Design the shaft that carries a tote shuttle's lever and is turned by a servo below it. Take z = 0 at the upper bearing's top face, up positive, mm.

- Two bearings 12 x 5 wide, from z -5 to 0 and from -26.4 to -21.4; inner rings 14.8 outside. A fixed sleeve, bore 12.4, lies between them.
- Servo spline: six teeth 1.4 wide, 5.9 over the tips, root 4.6 with 0.62 fillets, from z -32.3 to -27.9. The servo's housing ends at -32.3.
- Lever: underside at z 5.5. Its hole is 12 round with two flats 9 apart, corners R2. A washer seats on it at z 12.5, and an M5 screw reaches down to z 4.4.

The tote pulls upward with 100 N, 80 mm from the axis. None of that may reach the servo. The servo's torque is 1.96 N m. The hall is dry and dusty. Quantity: 1,000 a year.

The pull bends the shaft with 8 N m at the upper bearing. There it is 11.98 mm across with a 4.6 mm bore: 8 N m / 165 mm³ = 48 MPa, easy for 303 stainless. That steel also needs no plating over the ground journals.

The journals slide into the bearings and are bonded. A 14.4 mm shoulder rests on the upper inner ring only. A circlip groove, 11.5 mm across, sits under the lower ring and takes the upward pull. Between the bearings the shaft is relieved to 11 mm.

The broached socket has 0.01 mm of play on each flank and 0.5 mm of room above the spline, so no pull passes down. The bore behind it takes the broach's chips.

A 19 mm ring turns 0.3 mm above the bearing and helps to keep dust off it. Two milled flats drive the lever. The shaft ends 0.3 mm below the washer, so the screw clamps the lever and not the shaft's end.

The part in FreeCAD (millimetres):

```python
"""Lever shaft, built upward from z = 0 at its foot, which is 31.9 below the upper bearing's top face.

The heights named _Z count from the servo's underside, 75.5 below that face.
"""

import math
import FreeCAD as App
import Part
from FreeCAD import Vector

EDGE = 0.3
M5 = 5
PITCH = {M5: 0.8}
BEARING_BORE, BEARING_WIDTH, BEARING_FLANGE_T = 12, 5, 1.1  # F6801ZZ
JOURNAL_SLIP = 0.02
SPLINE_TEETH, SPLINE_D, SPLINE_ROOT_D, SPLINE_W, SPLINE_R = 6, 5.9, 4.6, 1.4, 0.62  # 6T servo spline
SPLINE_Z = 43.2
SPLINE_L = 4.4
SPLINE_END_ROOM = 0.5
SPLINE_PLAY = 0.01  # on each flank, 0.4 degrees in all; it slides, so that the tote's pull stays in the bearings
BLOCK_TOP_Z = 75.5
SLOT_Z = 50.2
LOWER_BEARING_Z = SLOT_Z - BEARING_FLANGE_T
SPACER_Z, UPPER_BEARING_Z = LOWER_BEARING_Z + BEARING_WIDTH, BLOCK_TOP_Z - BEARING_WIDTH
LEVER_Z = 81
LEVER_T = 9.5
CAP_SUNK = 2.5
LEVER_THREAD = 10
SHAFT_FOOT_Z, COLLAR_D, ABUTMENT_D = 43.6, 15, 14.4
DUST_RING_D, DUST_RING_TOP_D, DUST_RING_T, DUST_RING_RIM, DUST_GAP = 19, 16.6, 0.9, 0.3, 0.3  # its top slopes down to the rim
WAIST_D, WAIST_LAND, WAIST_SLOPE = 11, 1, 1.5  # relieved between the bearings
SHAFT_END_D, SHAFT_BORE_D, SHAFT_BORE_L, SOCKET_MOUTH_D = 11.95, 4.6, 30, 6.4
KEY_D, KEY_FLATS, KEY_R, KEY_PLAY, KEY_SHORT = 12, 9, 2, 0.02, 0.3  # two flats drive the lever
CLIP_GROOVE_D = 11.5
CLIP_GROOVE_W = 1.1
CAP_Z = LEVER_Z + LEVER_T - CAP_SUNK
SHAFT_TOP_Z = CAP_Z - KEY_SHORT
SOCKET_DEPTH = SPLINE_Z + SPLINE_L + SPLINE_END_ROOM - SHAFT_FOOT_Z


def polar(radius, angle, center=Vector(0, 0, 0)):
    return center + Vector(radius * math.cos(angle), radius * math.sin(angle), 0)


def flip(p, x=1, y=1):
    return Vector(x * p.x, y * p.y, p.z)


def ring_face(edges, count):
    """The face inside the edges, repeated count times around the origin."""
    turned = [e.rotated(Vector(0, 0, 0), Vector(0, 0, 1), i * 360 / count) for i in range(count) for e in edges]
    return Part.Face(Part.Wire(turned))


def key_outline(play=0.0):
    radius, flat, corner_r = KEY_D / 2 - play, KEY_FLATS / 2 - play, KEY_R - play
    angle = math.asin((flat - corner_r) / (radius - corner_r))
    center = polar(radius - corner_r, angle)
    start = polar(radius, angle)
    middle = polar(corner_r, (angle + math.pi / 2) / 2, center)
    end = Vector(center.x, flat, 0)
    half = [
        Part.Arc(flip(start, y=-1), Vector(radius, 0, 0), start).toShape(),
        Part.Arc(start, middle, end).toShape(),
        Part.LineSegment(end, flip(end, x=-1)).toShape(),
        Part.Arc(flip(end, x=-1), flip(middle, x=-1), flip(start, x=-1)).toShape(),
    ]
    return ring_face(half, 2)


def spline_outline(play=0.0):
    """Six straight teeth; the socket is larger by play all round."""
    tip_r, root_r = SPLINE_D / 2 + play, SPLINE_ROOT_D / 2 + play
    flank, fillet_r = SPLINE_W / 2 + play, SPLINE_R - play
    angle = math.asin((flank + fillet_r) / (root_r + fillet_r))
    center = polar(root_r + fillet_r, angle)
    tip = Vector(math.sqrt(tip_r**2 - flank**2), flank, 0)
    foot = Vector(center.x, flank, 0)
    middle = polar(fillet_r, math.radians(225) + angle / 2, center)
    root = polar(root_r, angle)
    step = 2 * math.pi / SPLINE_TEETH
    tooth = [
        Part.Arc(flip(root, y=-1), flip(middle, y=-1), flip(foot, y=-1)).toShape(),
        Part.LineSegment(flip(foot, y=-1), flip(tip, y=-1)).toShape(),
        Part.Arc(flip(tip, y=-1), Vector(tip_r, 0, 0), tip).toShape(),
        Part.LineSegment(tip, foot).toShape(),
        Part.Arc(foot, middle, root).toShape(),
        Part.Arc(root, polar(root_r, step / 2), polar(root_r, step - angle)).toShape(),
    ]
    return ring_face(tooth, SPLINE_TEETH)


def rims(part, z):
    """The edges at height z."""
    return [e for e in part.Edges if abs(e.BoundBox.ZMin - z) < 1e-3 and abs(e.BoundBox.ZMax - z) < 1e-3]


JOURNAL_D, RING_Z = BEARING_BORE - JOURNAL_SLIP, BLOCK_TOP_Z + DUST_GAP
CLIP_GROOVE_Z, WAIST_FROM, WAIST_TO = LOWER_BEARING_Z - CLIP_GROOVE_W, SPACER_Z + WAIST_LAND, UPPER_BEARING_Z - WAIST_LAND
LEVER_SHAFT_PROFILE = [  # diameter, height
    (SHAFT_END_D - 2 * EDGE, SHAFT_FOOT_Z), (SHAFT_END_D, SHAFT_FOOT_Z + EDGE), (SHAFT_END_D, CLIP_GROOVE_Z),
    (CLIP_GROOVE_D, CLIP_GROOVE_Z), (CLIP_GROOVE_D, LOWER_BEARING_Z), (JOURNAL_D, LOWER_BEARING_Z),
    (JOURNAL_D, WAIST_FROM), (WAIST_D, WAIST_FROM + WAIST_SLOPE), (WAIST_D, WAIST_TO - WAIST_SLOPE), (JOURNAL_D, WAIST_TO),
    (JOURNAL_D, BLOCK_TOP_Z), (ABUTMENT_D, BLOCK_TOP_Z), (ABUTMENT_D, RING_Z),
    (DUST_RING_D, RING_Z), (DUST_RING_D, RING_Z + DUST_RING_RIM), (DUST_RING_TOP_D, RING_Z + DUST_RING_T), (COLLAR_D, RING_Z + DUST_RING_T), (COLLAR_D, LEVER_Z),
]

length, collar = SHAFT_TOP_Z - SHAFT_FOOT_Z, LEVER_Z - SHAFT_FOOT_Z
points = [Vector(0, 0, 0)] + [Vector(d / 2, 0, z - SHAFT_FOOT_Z) for d, z in LEVER_SHAFT_PROFILE] + [Vector(0, 0, collar)]
profile = Part.Face(Part.makePolygon(points + [points[0]]))
shaft = profile.revolve(Vector(0, 0, 0), Vector(0, 0, 1), 360)
key = key_outline(KEY_PLAY).translated(Vector(0, 0, collar)).extrude(Vector(0, 0, length - collar))
shaft = shaft.fuse(key).removeSplitter()
shaft = shaft.makeChamfer(EDGE, rims(shaft, length))
shaft = shaft.cut(spline_outline(SPLINE_PLAY).extrude(Vector(0, 0, SOCKET_DEPTH)))
shaft = shaft.cut(Part.makeCone(SOCKET_MOUTH_D / 2, 0, SOCKET_MOUTH_D / 2))
shaft = shaft.cut(Part.makeCylinder(SHAFT_BORE_D / 2, SHAFT_BORE_L))  # lightens it, and takes the broach's chips
shaft = shaft.cut(Part.makeCylinder((M5 - PITCH[M5]) / 2, length))
shaft = shaft.cut(Part.makeCylinder(M5 / 2, LEVER_THREAD, Vector(0, 0, length - LEVER_THREAD)))

result = shaft.removeSplitter()
Part.show(result)
```
